When an electric strike releases, the door latch swings the keeper aside and leaves towards the room. The lip is the visible channel it leaves through, and it also stops the keeper. 3,000 a year, indoors.

Datum: door edge, mid-glass, strike mid-height; all depths are towards the room.

- Latch: 36 high, reaching 12.7 to 15.9 in.
- Keeper: 46 high, pivot 22.5 in at mid-glass. Closed, its outer face runs from 16.5 in, 12 out, to 0.3 in, 8 out. It opens 60 degrees towards the room and must stop there.
- Seat: a lid face 13.5 out, with M4 screws 30.5 in at ± 37.5.
- Case nose: its face is 5.5 out. From there out to the lid, the case is 75 high where it comes forward to 16.8 in; anything taller stays behind 22 in. The faceplate, flush with the door edge, is open 83.8 high from 5.5 out.
- Cover: outer face 20.5 out. Its opening is 83.8 high back to 19.9 in, then 61.8 high back to 31.4. Behind it there is room 84.5 high back to 38 in.

Nothing may stand more than 30 out.

The piece needs a channel, a hollow and a hidden flange in one, and it is in full view. A painted zinc die casting gives all of these with a clean surface, and this shape has no undercut.

The channel's floor lies 16.3 to 16.5 mm from the door edge, at least 0.4 mm behind the longest latch, and is bevelled at its mouth. The end walls are about 3 mm thick and reach in to the case's nose.

The opened keeper folds through the floor into a hollow under a sloped hood. One slope in that hollow lies where the keeper's outer face arrives at 60 degrees, so the keeper stops on a face and not on its tip.

The lip ends 25.5 mm from mid-glass, 5 mm proud of the cover. A 2.5 mm flange runs back under the cover to the two M4 screws, whose holes are cored, so no fixing shows.

The part in CadQuery (millimetres):

```python
"""Lip."""

from math import cos, radians, sin
import cadquery as cq

BOTH = (1, -1)
M4_CLEAR = 4.5
PLAY = 0.4  # between the end walls and the case's nose
HOLD_Y = -5.5  # the face that holds the door's latch
LIP_H, LIP_WALL, LIP_Y, LIP_BACK, LIP_FLOOR = 83, 3.5, -25.5, -19.5, -16.5
LIP_BEVEL = (1.5, 4.5)
HOOD_H, HOOD_X, HOOD_R, HOOD_SLOPE = 61, -31, 3, 20
FLANGE_X, FLANGE_T = -36, 2.5
KEEPER_H, TIP_X, TIP_T, ROOT_T = 46, -0.3, 2.5, 6.5
PIVOT_X, HUB_R, SWING = -22.5, 6, 60
HEEL, TIP = cq.Vector(HUB_R, HOLD_Y - ROOT_T, 0), cq.Vector(TIP_X - PIVOT_X, HOLD_Y - TIP_T, 0)  # the ramp, from the pin
CASE_WALL = 2.5
DRAFT = 1.5
LID_Y = -12
LID_T = 1.5
LIP_SEAT = LID_Y - LID_T
WELL_Z = KEEPER_H / 2 + 0.7
COLUMNS = [(-30.5, s * 37.5) for s in BOTH]


def polar(r, angle):
    return cq.Vector(r * cos(radians(angle)), r * sin(radians(angle)), 0)


def about(middle, size):
    return middle - size / 2, middle + size / 2


def block(xs, zs, ys, r):
    """A block or pocket of a casting: its outline, drawn in x and z, narrows from the first y to the second."""
    outline = cq.Sketch().rect(abs(xs[1] - xs[0]), abs(zs[1] - zs[0])).vertices().fillet(r)
    plane = cq.Plane(
        origin=(sum(xs) / 2, ys[0], sum(zs) / 2),
        xDir=(1, 0, 0),
        normal=(0, 1 if ys[1] > ys[0] else -1, 0),
    )
    return cq.Workplane(plane).placeSketch(outline).extrude(abs(ys[1] - ys[0]), taper=DRAFT)


def lip_channel():
    """The way of the door's latch, over a floor that is bevelled at its mouth."""
    section = (
        cq.Workplane("XY")
        .polyline([
            (LIP_FLOOR + 0.2, LIP_SEAT),
            (LIP_FLOOR, LIP_Y + LIP_BEVEL[1]),
            (LIP_FLOOR - LIP_BEVEL[0], LIP_Y),
            (5, LIP_Y),
            (5, LIP_SEAT),
        ])
        .close()
        .extrude(LIP_H / 2, both=True)
    )
    return block((LIP_BACK, 5), about(0, LIP_H - 2 * LIP_WALL + 0.6), (LIP_Y, LIP_SEAT), 0.5).intersect(section)


def lip_hollow():
    """The room under the hood; the ramp of the open keeper stops on its slope."""
    swing = cq.Location((PIVOT_X, 0, 0), (0, 0, 1), -SWING)
    heel, tip = (cq.Vector((swing * cq.Location(point)).toTuple()[0]) for point in (HEEL, TIP))
    mouth, knee, rear = tip + (tip - heel) * 0.18, tip + (heel - tip) * 0.25, HOOD_X + CASE_WALL
    section = (
        cq.Workplane("XY")
        .polyline([
            (mouth.x, mouth.y),
            (knee.x, knee.y),
            (rear + 0.2, LIP_SEAT - 5),
            (rear, LIP_SEAT),
            (mouth.x, LIP_SEAT),
        ])
        .close()
        .extrude(LIP_H / 2, both=True)
        .edges("|Z")
        .filter(lambda e: knee.y - 0.1 < e.Center().y < LIP_SEAT - 4.9)
        .fillet(1.5)
    )
    return (
        block((HOOD_X, 0), (-WELL_Z, WELL_Z), (LIP_SEAT, LIP_Y), 1)
        .union(block((HOOD_X, LIP_BACK), about(0, HOOD_H - 2 * CASE_WALL), (LIP_SEAT, LIP_Y), 1))
        .intersect(section)
    )


top = LIP_H / 2
flange_y = LIP_SEAT - FLANGE_T

# the hood, with its front cut to a slope
slope = cq.Plane(origin=(LIP_BACK, LIP_Y + 0.3, 0), xDir=(0, 0, 1), normal=polar(1, 90 - HOOD_SLOPE))
hood = block((HOOD_X, LIP_BACK + 5), about(0, HOOD_H), (LIP_SEAT, LIP_Y), HOOD_R).cut(
    cq.Workplane(slope).rect(2 * LIP_H, 2 * LIP_H).extrude(-LIP_H)
)

lip = (
    hood
    .union(block((LIP_BACK, 0), (-top, top), (LIP_SEAT, LIP_Y), 0.8))
    .union(block((FLANGE_X, LIP_BACK + 2), (-top, top), (LIP_SEAT, flange_y), 0.8))
)
# the root of the hood on the flange
lip = lip.edges(
    cq.selectors.BoxSelector(
        (HOOD_X, flange_y - 0.1, -HOOD_H / 2),
        (HOOD_X + HOOD_R, flange_y + 0.1, HOOD_H / 2),
    )
).fillet(0.5)
lip = lip.cut(lip_channel())
lip = lip.cut(lip_hollow())  # the keeper folds through the floor
for s in BOTH:  # the end walls reach in to the case's nose
    lip = lip.union(block((LIP_BACK, 0), (s * (top - LIP_WALL), s * top), (LIP_SEAT, HOLD_Y - PLAY), 0.8))
lip = lip.cut(
    cq.Workplane("ZX", origin=(0, flange_y, 0))
    .pushPoints([(z, x) for x, z in COLUMNS])
    .circle(M4_CLEAR / 2)
    .extrude(FLANGE_T, taper=DRAFT)
)

result = lip
```
